Three of these in each gripper, 3,000 a year, carry the fingers and slide 6 mm outward. Heights are from the finger's seat, centred at radius 30 mm when closed. The seat is 24 x 10 mm, with two M5 threads 14 mm apart radially and a 4 mm cross key between. A greased T-slot guides the part: 18 mm wide from 15.5 to 24.5 mm up, with 1.5 mm root radii, over an 11.4 mm neck. Inboard, a cam's track rises outward, 3 mm out for every 4 mm up, its floor at radius 14 mm at the slot's top; it is 18.5 mm wide and 3.2 mm deep, with 0.5 mm root radii, behind 3 mm lips 11.4 mm apart, and pushes with 654 N or pulls with 491 N. A rubber cover's 2.3 mm bead grips round it 3 to 5 mm up. The cover's lobe gives the open part's outer end room to radius 49.5 mm, under a roof that falls to 24.2 mm up there. An end plate, its top 11.5 mm up, lies under the inner end; its notch for the part is 11 mm wide and starts at radius 17 mm. Fingers load it 27 mm below its seat, 186 N outward or 245 N inward.

Steel C45 allows what this part needs: hard sliding faces at the top and soft threads at the seat. It is milled from flat bar in three set-ups, then the T-head and hook are hardened and ground.

The T-head is 17.94 x 8.94 mm, 0.06 mm under the slot. Its lower edges are chamfered 1.5 mm to clear the slot's root radii, which leaves a bearing strip 1.8 mm wide on each side.

The inner end is cut to the cam's slope. A groove in each side leaves two ribs 3.1 mm thick on a 9.4 mm web, and these hook behind the track's lips. The web's 0.5 mm root radii end 0.5 mm short of the lips. The ribs' ends are bevelled so that they find the track at assembly.

For the cover, a groove 2 mm high and 1.2 mm deep runs all round, with its corners rounded to 1.5 mm so that the rubber lies flat.

The model, in CadQuery:

```python
"""Jaw."""

import math
import cadquery as cq

HEIGHT = 80  # mounting face to jaw pads
PISTON_STROKE, JAW_STROKE = 8, 6
SLOPE = math.degrees(math.atan(JAW_STROKE / PISTON_STROKE))  # of the wedge, from the axis
PLAY = 0.06  # sliding fits of ground steel; an anodised slot or bore takes 0.025 of it
WEDGE_PLAY = 0.1
LEAD = 0.5  # lead-in chamfers
EDGE, HOLE_EDGE = 0.3, 0.2  # broken edges
DRILL_ANGLE = 140
TAP_DRILL = {3: 2.5, 4: 3.3, 5: 4.2, 6: 5.1}
BODY_L = 46
TRACK_R = 14  # where the track's floor passes the top of the closed jaw
RIB = 3.2
HOOK_GROOVE = 3.4
HOOK_WEB = 9.4
TRACK_RAMP = 30
TEE_W = 18
TEE_H = 9
TEE_TOP = 9.5
TEE_ROOT = 1.5  # radius at the roots of the lips, which carry the jaw's tipping moment; the T-head is chamfered as much
PAD_R, PAD_L, PAD_W, PAD_PITCH, PAD_M5, PAD_M5_DRILL = 30, 24, 10, 14, 10, 13.5
KEY_W, KEY_SLOT = 4, 2  # cross slot, 4 H9
JAW_H = HEIGHT - BODY_L - TEE_TOP
NOSE_R, NOSE_Z, ROOT_R, RIB_EDGE = 7.5, 12, 0.5, 0.4
TAIL_CHAMFER = 1  # keeps the open jaw off the cover's lobe
BEAD_Z, BEAD_H, BEAD_DEPTH, BEAD_CORNER = 3, 2, 1.2, 1.5  # groove for the cover's window


def track_plane(x, z, slope=SLOPE):
    """The floor of a wedge track through (x, z): its x runs up the slope, its z points at the jaw."""
    sin, cos = math.sin(math.radians(slope)), math.cos(math.radians(slope))
    return cq.Plane(origin=(x, 0, z), xDir=(sin, 0, cos), normal=(cos, 0, -sin))


def on_track(track, off, z):
    """The point at height z that lies so far off a track's floor."""
    origin = track.origin + track.zDir * off
    return origin + track.xDir * ((z - origin.z) / track.xDir.z)


def across(track):
    """The plane of a track's section: its x points from the floor at the jaw."""
    return cq.Plane(origin=track.origin, xDir=track.zDir, normal=track.xDir)


JAW_TRACK = track_plane(TRACK_R - PAD_R, JAW_H)


def rounded(width, height, radius, centres=((0, 0),)):
    """Rectangles with rounded corners."""
    return cq.Sketch().push(list(centres)).rect(width, height).reset().vertices().fillet(radius)


def drill_point(d):
    return d / 2 / math.tan(math.radians(DRILL_ANGLE / 2))


def drilled(d, depth, size=0, size_depth=0):
    """A chamfered hole up from z = 0, tapped or reamed to a larger size over part of its depth."""
    top = size or d
    step = [(size, size_depth), (d, size_depth)] if size else []
    points = [(0, 0), (top + 2 * HOLE_EDGE, 0), (top, HOLE_EDGE), *step, (d, depth), (0, depth + drill_point(d))]
    return cq.Workplane("XZ").polyline([(x / 2, z) for x, z in points]).close().revolve(360, (0, 0), (0, 1))


def tapped(size, depth, drill_depth):
    return drilled(TAP_DRILL[size], drill_depth, size, depth)


JAW_TOP, JAW_UNDER, JAW_FLANK, JAW_RIB = JAW_H - PLAY / 2, JAW_H - TEE_H + PLAY / 2, (TEE_W - PLAY) / 2, RIB - WEDGE_PLAY
RIB_RAMP = track_plane(on_track(JAW_TRACK, JAW_RIB, JAW_UNDER).x - LEAD, JAW_UNDER, 90 - TRACK_RAMP)  # lead-in on the end of the rib at +y

half = [
    (PAD_W / 2, 0),
    (PAD_W / 2, JAW_UNDER),
    (JAW_FLANK - TEE_ROOT, JAW_UNDER),
    (JAW_FLANK, JAW_UNDER + TEE_ROOT),
    (JAW_FLANK, JAW_TOP - EDGE),
    (JAW_FLANK - EDGE, JAW_TOP),
]
jaw = (
    cq.Workplane("YZ", origin=(PAD_L / 2, 0, 0))
    .polyline(half + [(-y, z) for y, z in half[::-1]])
    .close()
    .extrude(NOSE_R - PAD_R - PAD_L / 2)
    .edges("|X")
    .edges(cq.selectors.BoxSelector((-PAD_R, -PAD_W / 2 - 0.1, JAW_UNDER - 0.1), (PAD_R, PAD_W / 2 + 0.1, JAW_UNDER + 0.1)))
    .fillet(ROOT_R)
)

tail = cq.Workplane("XZ").center(PAD_L / 2, JAW_TOP).polygon(4, 2 * TAIL_CHAMFER).extrude(TEE_W, both=True)
nose = (
    cq.Workplane("XZ")
    .placeSketch(rounded(PAD_L, JAW_H, ROOT_R, [(-PAD_L, NOSE_Z - JAW_H / 2)]))
    .extrude(TEE_W, both=True)
)
wedge = cq.Workplane(JAW_TRACK).rect(4 * JAW_H, 2 * TEE_W).extrude(-2 * JAW_H)
jaw = jaw.cut(tail).cut(nose).cut(wedge)

hook_grooves = (
    cq.Workplane(across(JAW_TRACK))
    .placeSketch(
        rounded(HOOK_GROOVE, TEE_W, ROOT_R, [(JAW_RIB + HOOK_GROOVE / 2, side * (HOOK_WEB + TEE_W) / 2) for side in (-1, 1)])
    )
    .extrude(JAW_H, both=True)
)
rib_edges = (  # the ribs' corners clear the track's root radii
    cq.Workplane(across(JAW_TRACK))
    .pushPoints([(x, side * JAW_FLANK) for x in (0, JAW_RIB) for side in (-1, 1)])
    .polygon(4, 2 * RIB_EDGE)
    .extrude(JAW_H, both=True)
)
rib_ramp = (
    cq.Workplane(across(RIB_RAMP))
    .placeSketch(rounded(4 * ROOT_R, TEE_W, ROOT_R, [(2 * ROOT_R, (PAD_W + TEE_W) / 2)]))
    .extrude(4 * LEAD, both=True)
)
jaw = jaw.cut(hook_grooves).cut(rib_edges).cut(rib_ramp)

bead_core = (
    cq.Workplane("XY", origin=(0, 0, BEAD_Z))
    .rect(PAD_L - 2 * BEAD_DEPTH, PAD_W - 2 * BEAD_DEPTH)
    .extrude(BEAD_H)
    .edges("|Z")
    .fillet(BEAD_CORNER)
)
bead = cq.Workplane("XY", origin=(0, 0, BEAD_Z)).rect(PAD_L, PAD_W).extrude(BEAD_H).cut(bead_core)
key_slot = cq.Workplane("XZ").placeSketch(rounded(KEY_W, 2 * KEY_SLOT, ROOT_R)).extrude(PAD_W, both=True)
jaw = jaw.cut(bead).cut(key_slot)

for side in (-1, 1):
    jaw = jaw.cut(tapped(5, PAD_M5, PAD_M5_DRILL).translate((side * PAD_PITCH / 2, 0, 0)))

result = jaw
```
